- Holds a toroidal transformer against the sheet-steel back of a wall-hung voltage stabiliser, and insulates it from that back.
- Datum: the back's inner face, on the toroid's axis, which is square to the wall.
- Toroid: 228 mm outside, 78 mm eye, 116 mm long, edges rounded to 19 mm, about 15 kg. Leads leave its front face, so nothing may press there.
- Polyurethane, poured with the axis upright, fills the room round the toroid's rear edge and in its eye. It must hold by form, not by bond alone.
- Six M6 studs stand 14.5 mm out of the back: four on a 196 mm square, two on the vertical centreline at ±19 mm. Each nut clamps a washer, 12 mm outside, on a steel sleeve, 9 mm outside and 7 mm long; the washer's overhang holds the plastic down.
- Transport knocks of 10 g, any direction: 15 x 9.81 x 10 = 1,470 N.
- The winding is switched off at 130 °C.
- 3,000 a year.

A knock can pull the toroid off the wall with 1,470 N, and its front must stay free. So I hold it from behind and from inside. It lies in a dish 241 mm across with a 24 mm rim, and a 72 mm tube runs through nearly the whole eye.

Twelve holes in the floor widen from 8 mm to 11 mm toward the back. The resin sets in them as rivets, at 1,470/(12 x 50 mm²) = 2.4 MPa. They lie over 90 mm from the outer studs, so two bosses inside the tube tie the floor down close to them. Four ears take the outer studs, with ribs that rise to the rim.

Glass-filled PA6 insulates and stays solid at 130 °C. The 9 mm holes take the steel sleeves, so the nuts don't squeeze plastic that would creep. It is moulded in one piece. The sprue is drilled out, as its scar would stand on the seating face.

CAD program (CadQuery, mm):

```python
"""Transformer seat."""

import math
import cadquery as cq

DRAFT = 1
ROOT_R = 0.8
SEAT_D, SEAT_WALL, SEAT_RIM, SEAT_R, SEAT_EDGE_R = 241, 3, 24, 2, 1.5
SPIGOT_D, SPIGOT_H, SPIGOT_WALL = 72, 116, 4.4
SEAT_PITCH = 196
SEAT_INNER_PITCH = 38
SLEEVE_D = 9
EAR_D, EAR_H, EAR_ROOT_H, EAR_ANGLE, EAR_RIB = 15, 7, 18, 25, 2.5
ANCHORS, ANCHOR_AT, ANCHOR_D, ANCHOR_HEAD = 12, 46, 8, 11  # countersunk holes in the floor, in which the resin sets to rivets
SEAT_SPRUE_HOLE = 8


def grid(dx, dy, nx=2, ny=2, at=(0, 0)):
    return [(at[0] + (i - (nx - 1) / 2) * dx, at[1] + (j - (ny - 1) / 2) * dy) for i in range(nx) for j in range(ny)]


def sin(angle):
    return math.sin(math.radians(angle))


def cos(angle):
    return math.cos(math.radians(angle))


def tan(angle):
    return math.tan(math.radians(angle))


def polar(radius, angle):
    return cq.Vector(radius * cos(angle), radius * sin(angle))


SEAT_BOSSES = grid(0, SEAT_INNER_PITCH, 1, 2)
SEAT_HOLES = [*grid(SEAT_PITCH, SEAT_PITCH), *SEAT_BOSSES]


def seat_dish():
    """A dish with a tube that stands in the toroid's eye."""
    section = [(0, 0), (SEAT_D / 2, 0)]
    floor = []
    for d, wall, high, outer_draft in ((SEAT_D, SEAT_WALL, SEAT_RIM, DRAFT), (SPIGOT_D, SPIGOT_WALL, SPIGOT_H, DRAFT / 2)):
        outer, inner = d / 2, d / 2 - wall
        if d != SEAT_D:
            floor = [(outer - SEAT_WALL * tan(outer_draft), SEAT_WALL)]
        section += [
            *floor,
            (outer - high * tan(outer_draft), high),
            (inner + high * tan(DRAFT), high),
            (inner + SEAT_WALL * tan(DRAFT), SEAT_WALL),
        ]
    section.append((0, SEAT_WALL))
    return (
        cq.Workplane("XZ")
        .polyline(section)
        .close()
        .revolve(360, (0, 0, 0), (0, 1, 0))
        .edges("%CIRCLE")
        .filter(lambda e: abs(e.Center().z - SEAT_WALL) < 0.01)
        .fillet(SEAT_WALL / 2)
    )


def seat_ear():
    stud = cq.Vector(SEAT_PITCH / math.sqrt(2), 0)
    start = stud + polar(EAR_D / 2, EAR_ANGLE - 90)
    end = stud + polar(EAR_D / 2, 90 - EAR_ANGLE)
    back_end = end - polar(4 * EAR_D, -EAR_ANGLE)
    back_start = start - polar(4 * EAR_D, EAR_ANGLE)
    outline = (
        cq.Workplane("XY")
        .moveTo(start.x, start.y)
        .threePointArc((stud.x + EAR_D / 2, 0), (end.x, end.y))
        .lineTo(back_end.x, back_end.y)
        .lineTo(back_start.x, back_start.y)
        .close()
        .val()
    )
    # leaves a rib along each edge
    floor = (
        cq.Sketch()
        .face(outline.offset2D(-EAR_RIB)[0])
        .push([(stud.x, 0)])
        .circle(EAR_D / 2, mode="s")
        .reset()
        .vertices()
        .fillet(1.2 * SEAT_R)
    )
    pocket = (
        cq.Workplane("XY", origin=(0, 0, SEAT_WALL))
        .placeSketch(floor)
        .extrude(EAR_ROOT_H - SEAT_WALL, taper=-DRAFT)
        .faces("<Z")
        .edges()
        .fillet(SEAT_R)
    )
    # the ribs rise from the boss to the rim
    ramp = (
        cq.Workplane("XZ")
        .polyline([(SEAT_D / 2 - SEAT_WALL, EAR_ROOT_H), (stud.x - EAR_D / 2, EAR_H), (SEAT_D, EAR_H), (SEAT_D, EAR_ROOT_H)])
        .close()
        .extrude(4 * EAR_D, both=True)
        .edges(cq.selectors.NearestToPointSelector((stud.x - EAR_D / 2, 0, EAR_H)))
        .fillet(2 * SEAT_R)
    )
    return (
        cq.Workplane("XY")
        .add(outline)
        .toPending()
        .extrude(EAR_ROOT_H, taper=DRAFT)
        .cut(pocket)
        .cut(ramp)
        .cut(cq.Workplane("XY").circle((SEAT_D - SEAT_WALL) / 2).extrude(1.5 * EAR_ROOT_H, both=True))
    )


def is_ear_root(edge):
    """Whether an edge lies where an ear meets the outside of the rim."""
    return edge.Center().z > 1 and all(
        p.z < EAR_ROOT_H and abs(math.hypot(p.x, p.y) - (SEAT_D / 2 - p.z * tan(DRAFT))) < 0.01
        for p in (edge.startPoint(), edge.endPoint())
    )


def seat_moulding():
    seat = seat_dish()
    ear = seat_ear()
    for angle in (45, 135, 225, 315):
        seat = seat.union(ear.rotate((0, 0, 0), (0, 0, 1), angle))
    seat = seat.edges().filter(is_ear_root).fillet(ROOT_R)
    seat = seat.faces("<Z").edges().fillet(SEAT_EDGE_R)

    boss = cq.Solid.makeCone(EAR_D / 2, EAR_D / 2 - EAR_H * tan(DRAFT), EAR_H)
    for x, y in SEAT_BOSSES:
        seat = seat.union(cq.Workplane(obj=boss.translate(cq.Vector(x, y, 0))))
    seat = (
        seat.edges("%CIRCLE")
        .filter(lambda e: abs(e.Center().z - SEAT_WALL) < 0.01 and abs(abs(e.Center().y) - SEAT_INNER_PITCH / 2) < 0.01)
        .fillet(ROOT_R)
    )

    holes = cq.Workplane("XY").pushPoints(SEAT_HOLES).circle(SLEEVE_D / 2).extrude(SEAT_RIM, both=True)
    anchor = cq.Solid.makeCone(ANCHOR_HEAD / 2, ANCHOR_D / 2, SEAT_WALL)
    anchors = cq.Workplane("XY").polarArray(ANCHOR_AT, 0, 360, ANCHORS).eachpoint(lambda loc: anchor.moved(loc))
    return seat.cut(holes).cut(anchors)


sprue_hole = cq.Workplane("XY").circle(SEAT_SPRUE_HOLE / 2).extrude(SEAT_RIM, both=True)

result = seat_moulding().cut(sprue_hole)
```
